- Connects a hollow reducer's output to the end of a robot's forearm. It goes onto the reducer first, on the bench.
- Datum: reducer output face, z = 0, forearm toward −z.
- Output: 76 mm across, eight M5 on 62. A 44 mm hub passes through its middle.
- The reducer's case turns against this part. It starts at z = 6, is 92 mm across, and widens to a flange at z = 14. Screw heads on that flange reach z = 9, out to 117.5 mm across.
- Forearm end: face at z = −14, 132 mm across, bore 94 mm and 5 mm deep. Seven M5 screws come from the forearm side, with a 5 mm dowel, on 120.
- Zero mark: a gauge pin enters a 5 mm reamed hole from outside, 7 mm deep, at z = 0 and in line with the dowel.
- Torque 178 N·m at peak.
- 200 a year.

Two bolt circles on one axis, 62 and 120 mm, make this a turned ring. I take 6061-T6, so that it adds little weight at the end of the forearm, and drill it after turning.

The web is 14 mm thick between the two faces. Eight M5 screws at a cautious 7 kN each hold 8 × 7,000 × 0.15 × 0.031 = 260 N·m by friction, above the 178 N·m peak. The outer circle has nearly twice the radius and holds more.

A 4 mm socket centres the reducer, and a 4 mm spigot centres the forearm. The middle is bored to 48 mm for the hub.

The rim runs on to z = 12, 2 mm short of the turning flange, and shields the gap. Its 121 mm recess clears the moving screw heads by 1.75 mm. The M5 threads are blind, 13.5 mm deep in 18 mm of metal.

The part in FreeCAD (millimetres):

```python
"""Tip flange. Is screwed to the output of reducer 4 on the bench, and then from outside to the forearm.
Here z runs along the whole forearm, and the reducer's output face, the brief's z = 0, lies at z = 521."""

import FreeCAD as App
import Part
from FreeCAD import Vector

PITCH = {3: 0.5, 4: 0.7, 5: 0.8, 6: 1, 8: 1.25, 10: 1.5, 12: 1.75, 14: 2, 16: 2, 20: 2.5}
CLEAR = {3: 3.4, 4: 4.5, 5: 5.5, 6: 6.6, 8: 9, 10: 11, 12: 13.5, 14: 15.5, 16: 17.5, 20: 22}
LEAD = 0.5
SLIP = 0.04
SNUG = 0.02
MARK = (5, 7)  # each joint has a reamed hole in both its links; a gauge with two pins enters them only at the joint's zero
R4_OUT_D = 76
R4_FLANGE_D = 124
R4_BORE = 44
R4_OUT_PCD, R4_OUT_M, R4_OUT_N = 62, 5, 8
PILOT_DEPTH = 4
FOREARM_TIP = 533
TIP_R = 66
R4_AT = 521
TIP_WALL = 14
TIP_JOINT = R4_AT - TIP_WALL
TIP_PILOT = 94
TIP_PCD = 120
TIP_DOWEL = 5
UP = Vector(0, 0, 1)


def polar(radius, angle, z):
    return App.Rotation(UP, angle).multVec(Vector(radius, 0, z))


def around(pcd, n, z=0):
    """The places of a bolt circle."""
    return [polar(pcd / 2, (k + 0.5) * 360 / n, z) for k in range(n)]


def eased(points, edge=LEAD):
    """The half section of a turned piece, drawn anticlockwise, with its square outer corners chamfered."""
    out = []
    for a, b, c in zip(points[-1:] + points[:-1], points, points[1:] + points[:1]):
        back = Vector(a[0] - b[0], a[1] - b[1], 0)
        on = Vector(c[0] - b[0], c[1] - b[1], 0)
        square = b[0] > 0 and abs(back.dot(on)) < 1e-6 and on.cross(back).z > 0 and min(back.Length, on.Length) >= 2.5 * edge
        if square:
            out += [(b[0] + v.x * edge / v.Length, b[1] + v.y * edge / v.Length) for v in (back, on)]
        else:
            out.append(b)
    return out


def round_body(points):
    """The solid of a half section (radius, z) about z."""
    corners = [Vector(r, 0, z) for r, z in points]
    face = Part.Face(Part.makePolygon(corners + corners[:1]))
    return face.revolve(Vector(0, 0, 0), UP, 360)


def tapped(m, depth, at):
    """A blind thread, with the tap drill three pitches deeper."""
    pitch = PITCH[m]
    thread = Part.makeCylinder(m / 2, depth, at, UP)
    drill = Part.makeCylinder((m - pitch) / 2, 3 * pitch, at + UP * depth, UP)
    return thread.fuse(drill)


TIP_DOWEL_AT, *TIP_SCREWS = [polar(TIP_PCD / 2, angle, TIP_JOINT) for angle in range(0, 360, 45)]

spigot, hole, recess, floor = (TIP_PILOT - SLIP) / 2, R4_BORE / 2 + 2, (R4_FLANGE_D - 3) / 2, R4_AT + PILOT_DEPTH
part = round_body(eased([(hole, TIP_JOINT), (spigot - 5, TIP_JOINT), (spigot - 5, TIP_JOINT - PILOT_DEPTH), (spigot, TIP_JOINT - PILOT_DEPTH), (spigot, TIP_JOINT), (TIP_R, TIP_JOINT), (TIP_R, FOREARM_TIP),
                         (recess, FOREARM_TIP), (recess, floor), (R4_OUT_D / 2, floor), (R4_OUT_D / 2, R4_AT), (hole, R4_AT)]))

holes = [Part.makeCylinder(CLEAR[R4_OUT_M] / 2, TIP_WALL, p, UP) for p in around(R4_OUT_PCD, R4_OUT_N, TIP_JOINT)]
holes += [tapped(5, 13.5, p) for p in TIP_SCREWS]
holes.append(Part.makeCylinder((TIP_DOWEL - SNUG) / 2, 8, TIP_DOWEL_AT, UP))
holes.append(Part.makeCylinder(MARK[0] / 2, MARK[1], Vector(TIP_R, 0, R4_AT), Vector(-1, 0, 0)))

result = part.cut(holes)
Part.show(result)
```
